In a robot gripper a lead nut rises 20 mm and lifts a rocking plate. This part stops the nut turning and guides it. Origin: nut axis, underside of this part; z up.

- Two 8 mm posts at radius 34 mm, ±120° from x, in bushes of 13 mm outside diameter.
- Nut: 12 mm journal, clamped between a bearing face at z = −2 and an M12x1 lock nut. Torque 0.4 N m.
- The rocking plate's conical hub lands on the underside between radii 10 and 14 mm.
- Two sprung pins, 4 mm, at radius 18.5 mm, 0° and 240°, hang from nuts on top.
- A spring sleeve, 10.95 mm with a 12.8 mm flange 1 mm thick, at radius 17.8 mm, 120°, pushes up with 212 N. The tilting moment reaches 3.8 N m.
- A switch at (26, −9) looks up from z = −11.5 and senses metal within 1 mm.
- Nothing beyond x = 30 mm.
- 200 a year.

The tilting moment decides the shape. With half of it on each, bushes only 5 mm long would see 6 × 1900 / (8 × 5²) = 57 MPa at their ends, too much for a sliding bearing. So a 5 mm plate gets two bosses, 18 mm in diameter and 11 mm deep, giving each bush a 16 mm seat.

I mill it from a 6061 block, bosses first, and finish the bores in that same set-up so that posts and nut stay parallel. Hard anodising protects the face where the hub lands and the holes in which the pins slide.

A 15 mm boss reaches down 2 mm to the bearing face, so the lock nut clamps nut, bearing and carriage together. A set screw from the edge holds the nut against turning. The sleeve's flange sits in a recess 13 mm wide and 1.2 mm deep on the underside, so its upward push goes into solid metal. A 7 mm peg reaches down to z = −11 and leaves the switch a 0.5 mm gap. Its edge lies at x = 29.5 mm.

The part in CadQuery (millimetres):

```python
"""Carriage."""

from math import acos, atan2, cos, degrees, hypot, radians, sin
import cadquery as cq


def polar(radius, angle, centre=(0, 0)):
    return (centre[0] + radius * cos(radians(angle)), centre[1] + radius * sin(radians(angle)))


def heading(a, b):
    return degrees(atan2(b[1] - a[1], b[0] - a[0]))


CLEAR = {2: 2.4, 2.5: 2.9, 3: 3.4, 4: 4.5, 5: 5.5}
LEAD_IN = 0.3
POST_R = 34
GUIDE_ANGLES = (120, 240)
GUIDE_POSTS = [polar(POST_R, angle) for angle in GUIDE_ANGLES]
CARRIAGE_Z, CARRIAGE_T, CARRIAGE_D, CARRIAGE_ARM_W = 98, 5, 40, 21
GUIDE_BOSS_D, GUIDE_BOSS_Z = 18, 87
GUIDE_BUSH_D = 13
NUT_D = 12
NUT_SHOULDER_D = 15
SWITCH_AT = (26, -9)
FLAG_D = 7
PIVOT_Z = 91
SPHERE_INNER_W = 10
CENTRING_R = 18.5
CENTRING_HOLE_D = 4.1
CENTRING_LOBE_D = 9
CENTRING_PINS = [polar(CENTRING_R, angle) for angle in (0, GUIDE_ANGLES[1])]
BIAS_AT = polar(17.8, GUIDE_ANGLES[0])
SLEEVE_D = 11
SLEEVE_SINK_D = 13
SLEEVE_SINK = 1.2


def belt(*rounds):
    """The outline that runs anticlockwise round circles (x, y, r)."""
    runs = []
    for (xa, ya, ra), (xb, yb, rb) in zip(rounds, rounds[1:] + rounds[:1]):
        out = heading((xa, ya), (xb, yb)) - degrees(acos((ra - rb) / hypot(xb - xa, yb - ya)))
        runs.append((polar(ra, out, (xa, ya)), polar(rb, out, (xb, yb)), out))
    outline = cq.Workplane("XY").moveTo(*runs[-1][1])
    for (x, y, r), before, after in zip(rounds, runs[-1:] + runs, runs):
        middle = polar(r, before[2] + (after[2] - before[2]) % 360 / 2, (x, y))
        outline = outline.threePointArc(middle, after[0]).lineTo(*after[1])
    return outline.close()


def star(centre_d, arms, blend, thickness, within=24):
    """A disc with round-ended arms (x, y, width), blended where they meet."""
    body = cq.Workplane("XY").circle(centre_d / 2).extrude(thickness)
    for x, y, width in arms:
        body = body.union(
            cq.Workplane("XY")
            .center(x / 2, y / 2)
            .slot2D(hypot(x, y) + width, width, heading((0, 0), (x, y)))
            .extrude(thickness)
        )
    return (
        body.edges("|Z")
        .filter(lambda e: hypot(e.Center().x, e.Center().y) < within and e.Center().x < centre_d / 4)
        .fillet(blend)
    )


def face_down(point, z):
    return cq.Workplane(cq.Plane((*point, z), (1, 0, 0), (0, 0, -1)))


CARRIAGE_DROP, CARRIAGE_SEAT = CARRIAGE_Z - GUIDE_BOSS_Z, CARRIAGE_Z - PIVOT_Z - SPHERE_INNER_W / 2
CARRIAGE_SCREW_ANGLE, CARRIAGE_SCREW_SINK = 30, 7
CARRIAGE_SCREW_FACE = cq.Workplane(
    cq.Plane(
        (*polar(CARRIAGE_D / 2, CARRIAGE_SCREW_ANGLE), CARRIAGE_T / 2),
        (0, 0, 1),
        (*polar(1, CARRIAGE_SCREW_ANGLE), 0),
    )
)


def carriage_plate():
    plate = star(CARRIAGE_D, [(*p, CARRIAGE_ARM_W) for p in GUIDE_POSTS], 6.5, CARRIAGE_T)
    lobes = belt(
        (0, 0, NUT_SHOULDER_D / 2),
        (*SWITCH_AT, FLAG_D / 2),
        (*CENTRING_PINS[0], CENTRING_LOBE_D / 2),
    ).extrude(CARRIAGE_T)
    return (
        plate.union(lobes)
        .edges("|Z")
        .filter(
            lambda e: abs(hypot(e.Center().x, e.Center().y) - CARRIAGE_D / 2) < 1e-4
            and e.Center().x > CARRIAGE_D / 4
        )
        .fillet(4.2)
    )


def make_carriage():
    bosses = cq.Workplane("XY").pushPoints(GUIDE_POSTS).circle(GUIDE_BOSS_D / 2).extrude(-CARRIAGE_DROP)
    shoulder = cq.Workplane("XY").circle(NUT_SHOULDER_D / 2).extrude(-CARRIAGE_SEAT)
    flag = cq.Workplane("XY", origin=(*SWITCH_AT, -CARRIAGE_DROP)).circle(FLAG_D / 2).extrude(CARRIAGE_DROP)
    top = cq.Workplane("XY", origin=(0, 0, CARRIAGE_T))
    return (
        carriage_plate()
        .union(bosses)
        .union(shoulder)
        .copyWorkplane(face_down(BIAS_AT, 0))
        .pushPoints([(0, 0)])
        .hole(SLEEVE_SINK_D, SLEEVE_SINK)
        .copyWorkplane(face_down(BIAS_AT, SLEEVE_SINK))
        .pushPoints([(0, 0)])
        .cskHole(SLEEVE_D, SLEEVE_D + 2 * LEAD_IN, 90)
        .copyWorkplane(top)
        .pushPoints(GUIDE_POSTS)
        .cskHole(GUIDE_BUSH_D, GUIDE_BUSH_D + 2 * LEAD_IN, 90)
        .copyWorkplane(face_down((0, 0), -CARRIAGE_SEAT))
        .pushPoints([(0, 0)])
        .cskHole(NUT_D, NUT_D + 2 * LEAD_IN, 90)
        .copyWorkplane(top)
        .pushPoints(CENTRING_PINS)
        .hole(CENTRING_HOLE_D)
        .copyWorkplane(CARRIAGE_SCREW_FACE)
        .pushPoints([(0, 0)])
        .hole(CLEAR[2.5], CARRIAGE_SCREW_SINK)
        .copyWorkplane(CARRIAGE_SCREW_FACE)
        .pushPoints([(0, 0)])
        .hole(2.5, CARRIAGE_D / 2)
        .union(flag, clean=False)
    )


result = make_carriage()
```
